A small robot arm must be fixed to a bench deck whose T-slots, for M6 nuts, run left to right every 37.5 mm and don't match the arm's own bolts. Taking as datum a point midway between two slots, the arm's foot is 190 mm square and centred 5 mm in front; it brings four M10 bolts at ±84 mm from its own centre, which reach 11 mm below it, and two 6 mm pins, 7 mm deep, at 75 left and 5 in front and at 75 right and 15 in front. An emergency stop tilts the foot, for which 400 N m is allowed with a margin, the deck screws must stay reachable with the arm in place, and 100 a year are wanted.

Bolts 168 apart can't meet slots at 37.5, so a plate has to translate between them. I make it from S235, 270 square and 12 thick: steel threads hold the M10 bolts over 11 mm, and the bolt ends stop 1 mm short of the deck.

Six M6 screws go to the slots, in two columns at ±118 and rows at −93.75, 18.75 and 93.75. The outer rows are 187.5 apart, so a front-to-back tilt pulls 400 / (0.1875 × 2) = 1.07 kN on each of two screws. At ±118 the 11 mm counterbores clear the foot's edge, and the heads lie below the surface.

One pin has a reamed hole. The other has a slot, 10 × 6.1, running left to right, within 4° of the line between them, so the pair locates without binding. The blank is laser-cut, then drilled, tapped, milled and zinc plated. The pin hole is reamed last, since 8 µm of zinc on its wall would close it by 16 µm and keep the pin out.

The model, in CadQuery:

```python
"""Adapter plate."""

import cadquery as cq

ARM_Y = 70  # the centre of the arm's foot lies this far behind the middle of the deck, and the plate's centre PLATE_Y
CLEAR = {3: 3.4, 4: 4.5, 5: 5.5, 6: 6.6, 8: 9, 10: 11}


def grid(xs, ys):
    return [(x, y) for x in xs for y in ys]


def both(value):
    return (-value, value)


FOOT_BOLTS = grid(both(84), both(84))
FOOT_PINS = [(0, -75), (10, 75)]
PLATE, PLATE_T, PLATE_Y, PLATE_SEAT, PIN_SLOT = 270, 12, 75, 5.5, (10, 6.1)
PLATE_SINK = 11
PLATE_SCREWS = grid(both(118), (-93.75, 18.75, 93.75))


def under_arm(points):
    return [(y, ARM_Y - PLATE_Y - x) for x, y in points]


result = (
    cq.Workplane("XY")
    .box(PLATE, PLATE, PLATE_T, centered=(True, True, False))
    .edges("|Z")
    .fillet(3)
    .faces(">Z")
    .workplane(origin=(0, 0, PLATE_T))
    .pushPoints(under_arm(FOOT_BOLTS))
    .hole(10)
    .pushPoints(under_arm(FOOT_PINS)[:1])
    .hole(6)
    .pushPoints(under_arm(FOOT_PINS)[1:])
    .slot2D(*PIN_SLOT)
    .cutBlind(-PLATE_T)
    .pushPoints(PLATE_SCREWS)
    .cboreHole(CLEAR[6], PLATE_SINK, PLATE_T - PLATE_SEAT)
)
```
